Five of these bars, set in a moulded resin hub, make the commutator of a 12 V motor that spins at up to 10,000 rpm, so 250,000 are needed a year. Counting from the bar's end nearest the winding as z = 0, brushes 5 mm long run on a 9 mm track from z = 2.95 to 7.95 with 0.15 mm of float each way; two 0.5 mm coil wires must join each bar outside a 6.5 mm radius, and a ring varistor, 12 mm inside and 15.4 mm outside, is soldered to all five at z = 0.8. The steel shaft is 3.175 mm, the hub's collar, 11.8 mm across, closes over the bars' roots up to z = 2.3, a washer lies at z = 10, the current limit is 7.5 A, and no bar may lift out of the resin.

Copper strip, blanked and formed in a press, suits a quarter of a million small bars. Each covers 63° of the circle, which leaves 0.7 mm between neighbours at the track.

The strip is 0.8 mm. After winding, 0.1 mm is skimmed off the track so that all five bars run true, and 0.7 mm is left. The track starts at z = 2.5 and the full width ends at 8.2, so the brushes stay on it through their float.

A tang, 2.8 mm wide, turns out to a 7.8 mm radius and gives the varistor its soldering face. Its fork is 0.96 mm wide: two 0.5 mm wires wedge in it and stay put for fusing.

At 10,000 rpm a bar of about 0.3 g pulls outward with some 1.5 N. The hub's collar holds its root. A claw at the free end dips into the resin to hold it there, and stops 1 mm short of the shaft.

The part in OpenSCAD (millimetres):

```openscad
// Commutator segment. limit: so much more on the sheared edges of tang and claw.

$fn = 96;

POLES = 5;
COMMUTATOR_D = 9;
COMMUTATOR_L = 10;
SEGMENT_T = 0.8;
SEGMENT_L = 8.2;
SEGMENT_GAP = 0.7;
SKIM = 0.1;
// each bar's free end dips into the resin
CLAW_W = 1.6;
CLAW_L = 1.8;
CLAW_ANGLE = 60;
// both coil ends are wedged in the tang's fork and fused
TANG_W = 2.8;
TANG_R = 7.8;
TANG_BEND = 0.5;
FORK_W = 0.96;
FORK_R = 6.5;
COMMUTATOR_COLLAR = [-0.6, 2.3];

BAR_R = COMMUTATOR_D / 2 + SKIM;
SEGMENT_ARC = 360 / POLES - 2 * SEGMENT_GAP / COMMUTATOR_D * 180 / PI;
TRACK_FROM = COMMUTATOR_COLLAR[1] + 0.2;

skimmed = true;
limit = 0;

function polar(r, angle) = [r * cos(angle), r * sin(angle)];

function arc(centre, r, from, to, steps = $fn / 4) =
    [for (i = [0:steps]) centre + polar(r, from + (to - from) * i / steps)];

// A commutator bar as formed, its outside from the tang to the claw's tip and its inside back again.
module segment_section(claw_l = CLAW_L) {
    knee = SEGMENT_L + 0.6;
    tip = [BAR_R, knee] + polar(claw_l, 90 + CLAW_ANGLE);
    under = tip + polar(SEGMENT_T, 180 + CLAW_ANGLE);
    bend = [BAR_R + TANG_BEND, SEGMENT_T + TANG_BEND];
    polygon(concat(
        [[TANG_R, SEGMENT_T]],
        arc(bend, TANG_BEND, 270, 180),
        [[BAR_R, knee], tip, under,
         [BAR_R - SEGMENT_T, knee - SEGMENT_T * tan(CLAW_ANGLE / 2)]],
        arc(bend, TANG_BEND + SEGMENT_T, 180, 270),
        [[TANG_R, 0]]
    ));
}

difference() {
    rotate([0, 0, -SEGMENT_ARC / 2])
        rotate_extrude(angle = SEGMENT_ARC)
            segment_section(CLAW_L + limit);

    // sides of the tang
    for (side = [-1, 1])
        translate([0, side * (TANG_W + 2 * limit + TANG_R) / 2, 0])
            cube([3 * TANG_R, TANG_R, 2 * TRACK_FROM], center = true);

    // fork
    translate([FORK_R, -FORK_W / 2, -2 * SEGMENT_T])
        cube([TANG_R, FORK_W, 4 * SEGMENT_T]);

    // sides of the claw
    for (side = [-1, 1])
        translate([0, side * (CLAW_W + 2 * limit + TANG_R) / 2, SEGMENT_L + CLAW_L])
            cube([3 * TANG_R, TANG_R, 2 * CLAW_L], center = true);

    if (skimmed)
        rotate_extrude()
            translate([BAR_R - SKIM, TRACK_FROM])
                square([TANG_R - BAR_R + SKIM, COMMUTATOR_L - TRACK_FROM]);
}
```
